A roughness tester's plug-in pickup is a barrel in which a stylus arm rocks below two coils. This part holds them. Sizes in mm: x back from its front face, z up from the barrel's axis.

- Nose tube, 3.4 outside, at z -2; 0.4 N lifts it 17 ahead of the face.
- Cover tube, 8.4 bore, x 4.5 to 40.5.
- Two coil cores, 4.4 across, 3.2 high, at x 13 and 29, poles down at z -0.6; leads run rearward.
- Pivot leaf, 0.05 thick, underside at z -1.5, clamped over x 15.4 to 20.5 by an M1.6 screw at 18.7, with a 0.8 dowel at 16.4.
- Arm under the leaf, 5.8 wide, with 0.75 thick armatures on top.
- Arm spring, 1.7 across, at x 8.5, z -1.8 to 1.7, under an M2 adjusting screw.
- Plug from x 37.5, kept upright by its flat at z 2.3.
- Electrically grounded; dry workshop; 1,200 a year.

The cores and the pivot leaf must sit true to each other, so I cut their seats in one solid piece. Bar of 303 stainless is turned, then milled. It cuts freely, conducts to ground and is hardly magnetic beside the coils.

The front 6.5 mm stays round and takes the nose tube in a 3.45 mm bore, with room for adhesive. Behind it, to free the arm, all but the leaf's pad is milled away up to z -0.6. Core seats 3.2 mm deep bring the poles level with that face. The leaf's pad stands 0.85 mm below it, so the air gap is 0.85 + 0.05 - 0.75 = 0.15 mm. All these faces are cut from one side.

The spring works in a smooth 2.2 mm bore, where its coils cannot catch; the M2 thread starts above it. A channel along one flank opens both core seats for the leads. At the rear, a tongue over the plug's flat stops it turning.

The part in FreeCAD (millimetres):

```python
"""Pickup frame. x = 0 lies 3 behind its front face, z = 0 on the barrel's axis."""

import FreeCAD as App
import Part
from FreeCAD import Vector

RUN = 0.03
SMALL = 1.6
PICKUP_X = -3
PICKUP_D = 9
COVER_WALL = 0.3
COVER_X = (1.5, 37.5)
BOND = 0.05  # play of bonded seats
CORE_D = PICKUP_D - 2 * COVER_WALL - BOND
NOSE_Z = -2
NOSE_D = 3.4
NOSE_X = (-22, 3.5)
BEAM_END, BEAM_Z, CHANNEL_Z, SOLDER_X = 35.5, -0.6, 1.1, 29.5
PIVOT_X = 18
PIVOT_FREE = 1
PIVOT_T = 0.05
PIVOT_W = 3.4
PIVOT_SEAT, PIVOT_SCREW, PIVOT_PIN_X, PIVOT_PIN, CLAMP_T = (12.4, PIVOT_X - PIVOT_FREE / 2), 15.7, 13.4, (0.8, 3), 0.5
COILS = (PIVOT_X - 8, PIVOT_X + 8)
COIL_SEAT = 4.5
POLE_L = 2.2
YOKE_T = 1
ARM_T = 1
ARM_TOP = NOSE_Z + ARM_T / 2
SPRING_X = 5.5
SPRING_L = 3.5
SPRING_Z, SPRING_BORE = ARM_TOP - 0.3, 2.2  # it stands in a seat of the arm, and works in a smooth bore
PLUG_FLAT = 2.3
X = Vector(1, 0, 0)


def about(size, middle=0):
    return middle - size / 2, middle + size / 2


def block(x, y, z):
    return Part.makeBox(x[1] - x[0], y[1] - y[0], z[1] - z[0], Vector(x[0], y[0], z[0]))


def upright(d, x, z):
    return Part.makeCylinder(d / 2, z[1] - z[0], Vector(x, 0, z[0]))


head = Part.makeCylinder(PICKUP_D / 2, COVER_X[0] - PICKUP_X, Vector(PICKUP_X, 0, 0), X)
core = Part.makeCylinder(CORE_D / 2, BEAM_END - COVER_X[0], Vector(COVER_X[0], 0, 0), X)
frame = head.fuse(core)
frame = frame.cut(block((NOSE_X[1], BEAM_END), about(PICKUP_D), (-PICKUP_D, BEAM_Z)))
frame = frame.cut(block((SOLDER_X, BEAM_END), about(PICKUP_D), (BEAM_Z, PLUG_FLAT + RUN)))
frame = frame.fuse(block(PIVOT_SEAT, about(PIVOT_W), (ARM_TOP + PIVOT_T, 0))).removeSplitter()

# for the coils' leads
channel = block((SPRING_X + 1, BEAM_END + 5), (PIVOT_W / 2, PICKUP_D), (CHANNEL_Z - PICKUP_D, CHANNEL_Z))
channel = channel.makeFillet(1.7, [e for e in channel.Edges if e.BoundBox.ZLength > PICKUP_D / 2])
frame = frame.cut(channel)

for x in COILS:
    frame = frame.cut(upright(COIL_SEAT, x, (BEAM_Z, BEAM_Z + POLE_L + YOKE_T)))
frame = frame.cut(upright(2, SPRING_X, (-PICKUP_D, PICKUP_D)))  # M2
frame = frame.cut(upright(SPRING_BORE, SPRING_X, about(2 * (SPRING_Z + SPRING_L))))
frame = frame.cut(upright(SMALL, PIVOT_SCREW, (-PICKUP_D, PICKUP_D)))
frame = frame.cut(upright(PIVOT_PIN[0] + BOND, PIVOT_PIN_X, (ARM_TOP - CLAMP_T, ARM_TOP - CLAMP_T + PIVOT_PIN[1])))
frame = frame.cut(Part.makeCylinder((NOSE_D + BOND) / 2, 2 * NOSE_X[1], Vector(-NOSE_X[1], 0, NOSE_Z), X))

result = frame.removeSplitter()
Part.show(result)
```
